This piece closes the front of a mobile robot's lower box, a folded tub of 2 mm mild steel, and carries the drives' brackets and the bumper. Heights are from the box's underside, widths from its centre line.

- Tub: 490 mm wide. Its floor and sides end 2 mm behind the front face. Above 106 mm the sides slope back, 21 mm over the top 31 mm.
- Tub's side lips: upper face at 135 mm. The lid lies on them, 2 mm thick, and begins 78 mm behind the front face.
- Drive brackets and motor support: M8 bolts at 50, 82, 172 and 205 mm on both sides, 83 mm high. Each drive's 15 N m reaction pushes the outer pair up or down with about 120 N.
- Bumper: flat against the face from 4 to 49 mm high. Its four M5 screws come from the front, 89 mm out, 19 and 38 mm high.
- Indoor use with frontal knocks; 200 a year.

The piece must become one with a steel tub, so it is the same 2 mm mild steel, cut by laser, folded and welded on from inside. Two folds make the whole shape: an upright face, a slope that follows the tub's ends and a top strip. The strip lies on the tub's lips, level with the lid, and stops 0.3 mm short of it.

The eight M8 bolts pass through 9 mm holes. The bumper's M5 screws would find only two and a half turns of thread in 2 mm sheet, so four 6.4 mm holes take press-in nuts. The face stays flat behind the bumper, which spreads a knock over it.

The edges are broken on the mill before welding. The powder coat follows the weld, so that it covers the seams' surroundings too.

The model, in build123d:

```python
"""Nose.

z is the height above the ground, with the box's underside at 84; y runs to the rear, with the front face at -128.
"""

from build123d import *

SIDES = (1, -1)  # left, right
CLEAR = {3: 3.4, 4: 4.5, 5: 5.5, 6: 6.6, 8: 9}
CLINCH = {3: (4.2, 6.3, 1.5), 4: (5.4, 7.9, 2), 5: (6.4, 8.7, 2)}  # hole, body and height of a self-clinching nut
SHEET = 2
HALF_W = 245
FLOOR_Z, TOP_Z = 84, 221
NOSE_Y = -128
CREASE_Z, BROW_Y = 190, -107  # foot and top of the nose's chamfer
LID_Y = -50  # where the nose's top strip meets the lid
NOSE_BOLT_Z, BRACKET_BOLT_X, SADDLE_BOLT_X = 167, (172, 205), (50, 82)
BUMPER_SCREWS = [(s * 89, z) for s in SIDES for z in (103, 122)]


def beside(path, by):
    """The path that runs so far to the left of this one."""
    points = [Vector(p) for p in path]
    lefts = [Vector(0, 0, 1).cross(b - a).normalized() for a, b in zip(points, points[1:])]
    return [p + (m + n) * (by / (1 + m.dot(n))) for p, m, n in zip(points, lefts[:1] + lefts, lefts + lefts[-1:])]


def bent(path, t, r=None):
    """Section of bent sheet, t thick to the left of the path, with inside radius r."""
    r, one, other = r or t, [Vector(p) for p in path], beside(path, t)
    lefts = [(b - a).cross(c - b).Z > 0 for a, b, c in zip(one, one[1:], one[2:])]
    with BuildSketch() as section:
        Polygon(*reversed(other), *one, align=None)
        for left, a, b in zip(lefts, one[1:], other[1:]):
            fillet(section.vertices().sort_by_distance(a)[0], r + t * left)
            fillet(section.vertices().sort_by_distance(b)[0], r + t * (not left))
    return section.sketch


with BuildPart() as nose:
    extrude(Plane.YZ * bent([(LID_Y - 0.3, TOP_Z), (BROW_Y, TOP_Z), (NOSE_Y, CREASE_Z), (NOSE_Y, FLOOR_Z)], SHEET), HALF_W, both=True)
    with BuildSketch(Plane.XZ.offset(-NOSE_Y)):
        with Locations(*[(s * x, NOSE_BOLT_Z) for s in SIDES for x in BRACKET_BOLT_X + SADDLE_BOLT_X]):
            Circle(CLEAR[8] / 2)
        with Locations(*BUMPER_SCREWS):
            Circle(CLINCH[5][0] / 2)
    extrude(amount=-SHEET, mode=Mode.SUBTRACT)

result = nose.part
```
